Job: hold one end of an upright worm shaft between two upright aluminium plates. The same piece serves above and below, turned over; 1,600 a year.

Take as datum the shaft's axis and the face that looks toward the worm.

- The plates' inner faces lie at ±24 mm, and each plate is 10 mm thick.
- On a line 4 mm behind the datum face, each plate has a 3 mm dowel level with the axis, which reaches 6 mm inward, and clearance holes for M3 screws 6 mm to each side of it.
- The bearing is a 688: 16 mm outside, 5 mm wide, flush with the datum face.
- The 8 mm shaft runs on through the lower piece, and a coupling turns 10 mm behind the datum face.

The worm pushes outward with up to 167 N, and sideways with about 61 N. The gears' centre distance depends on this piece.

The dowels decide the gear mesh, so I want their holes and the bearing's bore true to one another in a piece that doesn't flex. Flat bar of 6061-T6, milled to 48 × 22 × 8 mm, does that without any special tool.

The bore is 15.99 mm and 5 mm deep, a light press for the 16 mm ring, with a chamfer to start it. Behind it a 13 mm hole leaves a lip 3 mm thick. The worm's thrust presses the ring against this lip, and 167 N over its root, π × 16 × 3 = 151 mm², is only about 1 MPa. The shaft passes through freely.

Each end has two M3 threads, 8 mm deep, and between them a 3.02 mm hole for the dowel, which slides in here and is tight in the plate. At 8 mm thick, 2.5 mm of metal remains on both sides of these holes, and the coupling stays 2 mm clear.

The part in FreeCAD (millimetres):

```python
"""Bearing block. Lies between the cheeks, and holds one end of the worm."""

import FreeCAD as App
import Part
from FreeCAD import Vector
from math import copysign, radians, tan

PITCH = {2: 0.4, 3: 0.5, 4: 0.7, 5: 0.8, 6: 1, 8: 1.25}
LEAD_IN = 0.5
CHEEK_X = 24
BEARING_688 = (8, 16, 5, 10.6)
SEAT_688 = BEARING_688[1] - 0.01
BEARER_W = 22
BEARER_T = 8
BEARER_SCREW = 6
BEARER_DOWEL = (3, 16, 8)
TIGHT = 0.02
X = Vector(1, 0, 0)
Z = Vector(0, 0, 1)


def rod(at, way, d, length, draft=0):
    """A cylinder from at along way, or a cone that widens by the draft."""
    if draft:
        return Part.makeCone(d / 2, d / 2 + length * tan(radians(draft)), length, at, way)
    return Part.makeCylinder(d / 2, length, at, way)


def quad(x, y):
    return [(a * x, b * y) for a in (1, -1) for b in (1, -1)]


def blind(at, way, d, depth):
    """A drilled hole with the drill's point."""
    return rod(at, way, d, depth).fuse(Part.makeCone(d / 2, 0, d / 2 / tan(radians(59)), at + way * depth, way))


def lead_in(at, way, d):
    """The chamfer at the mouth of a bore that runs along way."""
    return rod(at, way, d + 2 * LEAD_IN, 2 * LEAD_IN, -45)


def tapped(at, way, d, depth):
    """A blind thread, drilled three pitches deeper."""
    return rod(at, way, d, depth).fuse(blind(at, way, round(d - PITCH[d] + 0.01, 1), depth + 3 * PITCH[d]))


BEARER_LIP = 13

block = Part.makeBox(2 * CHEEK_X, BEARER_W, BEARER_T, Vector(-CHEEK_X, -BEARER_W / 2, -BEARER_T))
block = block.cut(rod(Vector(0, 0, 0), -Z, SEAT_688, BEARING_688[2]))
block = block.cut(lead_in(Vector(0, 0, 0), -Z, SEAT_688))
block = block.cut(rod(Vector(0, 0, 0), -Z, BEARER_LIP, 10))
for x, y in quad(CHEEK_X, BEARER_SCREW):
    block = block.cut(tapped(Vector(x, y, -BEARER_T / 2), X * -copysign(1, x), 3, 8))
for s in (1, -1):
    block = block.cut(blind(Vector(s * CHEEK_X, 0, -BEARER_T / 2), X * -s, BEARER_DOWEL[0] + TIGHT, BEARER_DOWEL[2]))

result = block.removeSplitter()
Part.show(result)
```
